- Carries the switchgear, about 2.5 kg, in a hoist's control room. 3,000 a year.
- Datum: motor axis, x right, y up.
- A round brake, 146 mm across, stands on the axis and passes through the panel's plane.
- Supports in one plane: M5 threads at (165, 124), (92, -62) and (198, 44); an M8 stud at (41, 123).
- A cover-screw boss 13 mm across stands at (195, 127).
- In the panel's plane the room's walls stand at x = 215 on the right and y = 139 at the top, with a corner of 46 mm radius between them.
- Two mounting rails, centred on (117, 88) and (145, 0), each with M4 screws 50 mm either side.
- Transformer at (-12, 105), M4 screws on 78 x 36.
- Terminal strip at (153, -60), M2.5 screws 64 mm apart.
- An M4 earth stud at (100, 44).
- Devices must be screwed on from the front; the back is out of reach once fitted. Dry, with vibration.

The brake takes the middle of the room, so the panel becomes an angled plate that passes above it and down its right side. Its edge stays 3 mm from the brake at the closest point, and the upper right corner is cut back round the cover-screw boss.

A flat 2 mm sheet is stiff enough for 2.5 kg on four supports, so nothing needs bending. The outline is laser-cut, which needs no tool. Galvanised DX51D needs no paint, which would only get in the way of the earth connection.

Since no nut can be held from behind, the holes for devices and earth stud are threaded in the sheet itself: nine M4 and two M2.5. At a pitch of 0.7 mm, 2 mm of steel gives an M4 nearly three threads, enough for light devices. The M5 supports get 5.5 mm clearance holes and the stud an 8.5 mm one.

CAD program (build123d, mm):

```python
"""Panel."""

from build123d import *

CLEARANCE = {3: 3.2, 4: 4.5, 5: 5.5, 6: 6.6, 8: 9}
BOLT_HOLE = 8.5


def corners(x, y, at=(0, 0)):
    return [(at[0] + i * x, at[1] + j * y) for j in (1, -1) for i in (-1, 1)]


CARRIERS = [(41, 123), (41, -92)]
PANEL_T = 2
PANEL_EDGE = [(-60, 78), (48, 78), (76, 45), (76, -72), (212, -72), (212, 95), (180, 116), (176, 133), (-60, 133)]
PANEL_SCREWS, BAR_Y = [(165, 124), (92, -62)], 44  # the M8 stud at CARRIERS[0] clamps the panel too
BAR_SCREWS = [(-88, BAR_Y), (198, BAR_Y)]
RAILS, TRANSFORMER_AT, STRIP_AT, EARTH_AT = [(117, 88), (145, 0)], (-12, 105), (153, -60), (100, 44)
RAIL_SCREWS = [(x + s * 50, y) for x, y in RAILS for s in (-1, 1)]
TRANSFORMER_FEET, STRIP_HOLES = corners(39, 18), [(-32, 0), (32, 0)]


def rod(d, z0, z1, at=((0, 0),), mode=Mode.ADD):
    with Locations(*[(x, y, (z0 + z1) / 2) for x, y in at]):
        Cylinder(d / 2, abs(z1 - z0), mode=mode)


def bore(d, z0, z1, at=((0, 0),)):
    rod(d, z0, z1, at, Mode.SUBTRACT)


def outline(points, r=0, plane=Plane.XY):
    with BuildSketch(plane) as sketch:
        with BuildLine():
            Polyline(*points, close=True)
        make_face()
        if r:
            fillet(sketch.vertices(), r)
    return sketch.sketch


feet = [(TRANSFORMER_AT[0] + x, TRANSFORMER_AT[1] + y) for x, y in TRANSFORMER_FEET]
with BuildPart() as panel:
    extrude(outline(PANEL_EDGE, 5), PANEL_T)
    bore(CLEARANCE[5], 0, PANEL_T, PANEL_SCREWS + BAR_SCREWS[1:])
    bore(BOLT_HOLE, 0, PANEL_T, CARRIERS[:1])
    bore(4, 0, PANEL_T, RAIL_SCREWS + feet + [EARTH_AT])
    bore(2.5, 0, PANEL_T, [(STRIP_AT[0] + x, STRIP_AT[1]) for x, _ in STRIP_HOLES])

result = panel.part
```
